This piece carries a machine table along a 15 mm rail on four rows of 3.175 mm balls, 12 loaded per row. Measure from the rail's middle and the block's underside. Ball centres: ±7.25, heights 4.35 and 10.45, pressed at 45 degrees. They return at ±13.69, heights 3.45 and 11.35. The rail's head is 15 wide, its top 10.7 high.

Table: height 23.7, four M4 on 26 x 26, 5 deep or more; its 4 mm high shoulder touches one side at 17. End caps: M2 screws at ±11.75, height 7.4, reaching 3.4 in; pegs 2.08 thick, 1.5 long, at ±7, height 18. Ball retainers: one above the rail, top 13.1, width 12.6; two below, reaching out to 11.6 at height 1.6, each with a 1.28 pin, 0.9 long, at ±10.5, mid-length. Seal strips below them reach 12.9, top 0.8.

Static load 16.97 kN from any side. 200,000 a year. We can't saw short slices or grind with profiled wheels.

Each ball carries 16,970 / (24 × cos 45°) = 1,000 N, which needs a hard raceway on a tough core. So I use 20MnCr5, forged, milled, carburised and then ground, with the threads kept soft.

One section runs the whole 39.4 mm, room for twelve balls. The raceways are plain arcs of 1.64 mm radius, open at both ends, so a round wheel can grind them. Near each end they widen by 0.02 mm, so a ball meets its load gradually. The return bores are 3.5 mm, drilled straight through.

The channel clears the rail's head by 0.2 mm a side and steps outward below for the retainers and strips. The retainer pins' holes are only 1 mm deep, which leaves 0.97 mm of steel to the return bore and 1.6 mm to the raceway.

On top, two shallow channels leave three lands to grind. On the located side only a strip near the top reaches 17 mm; the rest lies 0.3 mm back and needs no grinding.

The model, in CadQuery:

```python
"""Body."""

from math import cos, radians, sin
import cadquery as cq

RAIL_W = 15
MID = 7.4  # middle of the rail's head, of the ball rows and of the end screws
RAIL_GAP = 0.2
BALL_D, RACE_D, CONTACT = 3.175, 3.28, 45
PRELOAD = 0.002  # each ground body is gauged, and gets the grade of ball that is this much too large
ROW_X, ROW_DZ = 7.25, 3.05  # the rail's grooves must lie here, in the middle of its flanks; the standard leaves them open
WAY_D = 3.5
TURN_R = 3.25
SLANT = 8
CROWN, CROWN_L, RACE_RELIEF = 0.02, 4.5, 0.4  # a raceway eases off toward each end, then opens to its turn
TURN_X, TURN_DZ = ROW_X + TURN_R * cos(radians(SLANT)), ROW_DZ + TURN_R * sin(radians(SLANT))
BORE_X, BORE_DZ = 2 * TURN_X - ROW_X, 2 * TURN_DZ - ROW_DZ
RACE_OFFSET = (RACE_D - BALL_D) / 2 + PRELOAD
RACE_X, RACE_DZ = ROW_X - RACE_OFFSET * cos(radians(CONTACT)), ROW_DZ - RACE_OFFSET * sin(radians(CONTACT))
WIDTH, LENGTH, HEIGHT = 34, 39.4, 23.7
TOP_CHAMFER, SOLE_CHAMFER, END_CHAMFER = 0.8, 0.5, 0.3
MID_LAND, SIDE_LAND, CHANNEL_DEPTH = 2.9, 9.3, 0.6
DATUM_H, DATUM_RELIEF = 6, 0.3
MOUNT_PITCH, MOUNT_D, MOUNT_CORE, MOUNT_SINK = 26, 4, 3.3, 4.8
MOUNT_THREAD, MOUNT_DRILL = 6, 7.5
WALL_X, ROOF_X, ROOF_Z, ROOF_R = RAIL_W / 2 + RAIL_GAP, 6.9, 13.2, 0.5
LEG_X, LEG_CHAMFER = ROOF_X, 0.7  # the lower raceways reach as far past their contact as the upper ones
SCREW_X = 11.75
SCREW_D = 2
SCREW_CORE = 1.6
SCREW_THREAD = 4.5
SCREW_DRILL = 5.5
PEG_X = 7
PEG_Z = 18
PEG_D = 2
PEG_HOLE = 2.5
FIT = 0.1
PLAY = 0.2  # round a stamping and at the ends of long pieces
FOOT_X = 11.6
FOOT_Z = 1.6
PIN_X = 10.5
PIN_D = 1.2
PIN_HOLE = 1
STRIP_OUT = 12.9
STRIP_Z = 0.3
STRIP_T = 0.5
REBATE_Z = STRIP_Z + STRIP_T
SIDES = (1, -1)
CORNERS = [(side, level) for side in SIDES for level in SIDES]
RACES = [(side * RACE_X, MID + level * RACE_DZ) for side, level in CORNERS]
BORES = [(side * BORE_X, MID + level * BORE_DZ) for side, level in CORNERS]
SCREWS = [(side * SCREW_X, MID) for side in SIDES]
PEGS = [(side * PEG_X, PEG_Z) for side in SIDES]
CHANNEL = [(STRIP_OUT + PLAY, 0), (STRIP_OUT + PLAY, REBATE_Z), (FOOT_X + FIT, REBATE_Z), (FOOT_X + FIT, FOOT_Z),
           (LEG_X + LEG_CHAMFER, FOOT_Z), (LEG_X, FOOT_Z + LEG_CHAMFER), (LEG_X, MID - ROW_DZ),
           (WALL_X, MID - ROW_DZ), (WALL_X, MID + ROW_DZ), (ROOF_X, MID + ROW_DZ),
           (ROOF_X, ROOF_Z)]  # the steps inside the body, right half
ENDS = [cq.Plane(origin=(0, side * LENGTH / 2, 0), xDir=(-side, 0, 0), normal=(0, side, 0))
        for side in SIDES]  # x across, y up, z out of the body


def mirrored(half):
    """A whole outline from its right half, which rises."""
    return [*half, *[(-x, y) for x, y in reversed(half)]]


def top_outline():
    """The body's lands and channels, from right to left."""
    x, floor = WIDTH / 2, HEIGHT - CHANNEL_DEPTH
    return mirrored([(x, HEIGHT - TOP_CHAMFER), (x - TOP_CHAMFER, HEIGHT), (SIDE_LAND, HEIGHT),
                     (SIDE_LAND - CHANNEL_DEPTH, floor), (MID_LAND + CHANNEL_DEPTH, floor), (MID_LAND, HEIGHT)])


def section():
    """A workplane across the body, at its back end."""
    return cq.Workplane("XZ", origin=(0, LENGTH / 2, 0))


x, back, datum = WIDTH / 2, DATUM_RELIEF - WIDTH / 2, HEIGHT - DATUM_H

# The ground datum strip stands proud of the left side
body = (
    section()
    .polyline([(x - SOLE_CHAMFER, 0), (x, SOLE_CHAMFER), *top_outline(), (-x, datum), (back, datum),
               (back, SOLE_CHAMFER), (back + SOLE_CHAMFER, 0)])
    .close()
    .pushPoints(BORES)
    .circle(WAY_D / 2)
    .extrude(LENGTH)
)

# Square block 15: the channel for rail 15, with its raceways and return bores
channel = section().polyline(mirrored(CHANNEL)).close().extrude(LENGTH).edges("|Y and >Z").fillet(ROOF_R)
races = section().pushPoints(RACES).circle(RACE_D / 2).extrude(LENGTH)
body = body.cut(channel).cut(races)
body = (
    body.faces("|Y").edges()
    .filter(lambda e: e.Center().z > HEIGHT - TOP_CHAMFER)
    .chamfer(END_CHAMFER)
)

# Square block 15 top: four M4
body = (
    body.copyWorkplane(cq.Workplane("XY", origin=(0, 0, HEIGHT)))
    .rarray(MOUNT_PITCH, MOUNT_PITCH, 2, 2)
    .cskHole(MOUNT_D, MOUNT_SINK, 90, MOUNT_THREAD)
    .rarray(MOUNT_PITCH, MOUNT_PITCH, 2, 2)
    .hole(MOUNT_CORE, MOUNT_DRILL)
)

# Crowned ends of the raceways, threads of the end screws, holes for the caps' pegs
crown = (
    cq.Workplane("XZ")
    .polyline([(0, 0), (WAY_D / 2, 0), (RACE_D / 2 + CROWN, -RACE_RELIEF),
               (RACE_D / 2, -RACE_RELIEF - CROWN_L), (0, -RACE_RELIEF - CROWN_L)])
    .close()
    .revolve(360, (0, 0), (0, 1))
    .val()
)
for end in ENDS:
    body = body.cut(cq.Workplane(end).pushPoints(RACES).eachpoint(lambda loc: crown.moved(loc), True))
    body = (
        body.copyWorkplane(cq.Workplane(end))
        .pushPoints(SCREWS).hole(SCREW_D, SCREW_THREAD)
        .pushPoints(SCREWS).hole(SCREW_CORE, SCREW_DRILL)
        .pushPoints(PEGS).hole(PEG_D, PEG_HOLE)
    )

# Shallow holes for the pins of the lower retainers
pins = (
    cq.Workplane("XY", origin=(0, 0, FOOT_Z))
    .pushPoints([(side * PIN_X, 0) for side in SIDES])
    .circle(PIN_D / 2)
    .extrude(PIN_HOLE)
)
result = body.cut(pins)
```
